The long removable panel on the right side of a rail vehicle keeps feet and hands away from wheels and drives. Fitters take it off to reach the brakes' release levers.

Heights are from the floor, lengths from the vehicle's middle. The end covers begin 862 to each side, and the cover above begins at 521. The gaps should match all round. Three posts, at -840, 0 and 840, have M6 threads at 228 and 505. Their lower ends are at 215, just behind the panel. Two quarter-turn locks for 22 mm holes go at 490 each side, 385 high. Brackets will be fixed inside at 250 each side, to rest on the frame.

Nothing may hang lower than 200. People walk beside the vehicle and may lean on the panel. We build 100 a year.

The panel should be light enough for a fitter to lift off and stiff enough to lean on. DC01 sheet, 2 thick, makes it about 9 kg. At 1720 long and with its top at 519, it leaves 2 mm to each neighbour.

The lower edge at 210 would be the weak and sharp one, so it is folded in by 20. The fold stiffens the length between the posts and turns a rounded bend toward people's legs. It passes 3 under the posts.

Six 6.6 holes match the post threads, and two 22.3 holes take the locks. The weight rests on the brackets, so the screws only hold the panel in.

Laser and one fold suit 100 a year, with no tool to make. The cut edges are broken by 0.3 on both sides, since hands grip them when the panel comes off. It is coated once the brackets are on.

CAD program (build123d, mm):

```python
"""Right skirt."""

from build123d import *

SKIRT_Z = 210
SEAM_Z = 520
SHEET, SEAM = 2, 2  # cover sheet; gap between covers
EDGE_BREAK = 0.3  # on the cut edges that a hand meets, where a piece is too large or too thin to tumble
SKIRT_TOP = SEAM_Z - SEAM / 2
RIGHT_SKIRT = 1720
SKIRT_LIP = 20
RIGHT_POSTS = (-840, 0, 840)
SKIRT_SCREW_Z = (228, 505)
RIGHT_LOCK_Y, LOCK_Z = 490, 385
PANEL_HOLE = 22.3
CLEAR = {5: 5.5, 6: 6.6, 8: 9, 10: 11, 12: 13.5}  # ISO 273 clearance holes
Y = Vector(0, 1, 0)
Z = Vector(0, 0, 1)
UP = (Align.CENTER, Align.CENTER, Align.MIN)
BOTH = (-1, 1)


def holes(d, depth, way, points):
    """Round holes that enter at the points and run along way."""
    with Locations(*[Plane(tuple(p), z_dir=way).location for p in points]):
        Cylinder(d / 2, depth, align=UP, mode=Mode.SUBTRACT)


def outline(points, plane=Plane.XY):
    with BuildSketch(plane) as sketch:
        with BuildLine():
            Polyline(*points, close=True)
        make_face()
    return sketch.sketch


def strip(points, t, r, plane=Plane.XY):
    """Sheet of thickness t, seen on edge: it lies left of the path and is bent with inside radius r at each corner."""
    path = [Vector(*p) for p in points]
    left = [Z.cross((b - a).normalized()) for a, b in zip(path, path[1:])]
    other = [p + n * t for p, n in zip(path, [left[0], *((a + b) / (1 + a.dot(b)) for a, b in zip(left, left[1:])), left[-1]])]
    with BuildSketch(plane) as sketch:
        add(outline(path + other[::-1]))
        for k in range(1, len(path) - 1):
            outside, inside = (path[k], other[k]) if left[k - 1].cross(left[k]).Z > 0 else (other[k], path[k])
            fillet(sketch.vertices().sort_by_distance(inside)[0], r)
            fillet(sketch.vertices().sort_by_distance(outside)[0], r + t)
    return sketch.sketch


def break_edges(sheet, size, t=SHEET):
    """Chamfers the outline and the large cut-outs of a sheet on both sides. Size 0 leaves the blank as the laser cuts it."""
    cut = [face for face in sheet.faces() if 2 * face.area <= t * sum(edge.length for edge in face.edges())]
    skin = [edge for face in sheet.faces() if face not in cut for wire in face.wires() if wire.length > 100 for edge in wire.edges()]
    if size:
        chamfer([edge for face in cut for edge in face.edges() if edge in skin], size)


edge = EDGE_BREAK
length = RIGHT_SKIRT
posts = RIGHT_POSTS
lock_y = RIGHT_LOCK_Y
edge = edge

with BuildPart() as panel:
    extrude(strip([(0, SKIRT_TOP), (0, SKIRT_Z), (SKIRT_LIP, SKIRT_Z)], SHEET, SHEET, Plane.YZ), length / 2, both=True)
    holes(CLEAR[6], SHEET, Y, [(y, 0, z) for y in posts for z in SKIRT_SCREW_Z])
    holes(PANEL_HOLE, SHEET, Y, [(s * lock_y, 0, LOCK_Z) for s in BOTH])
    break_edges(panel, edge)

result = panel.part
```
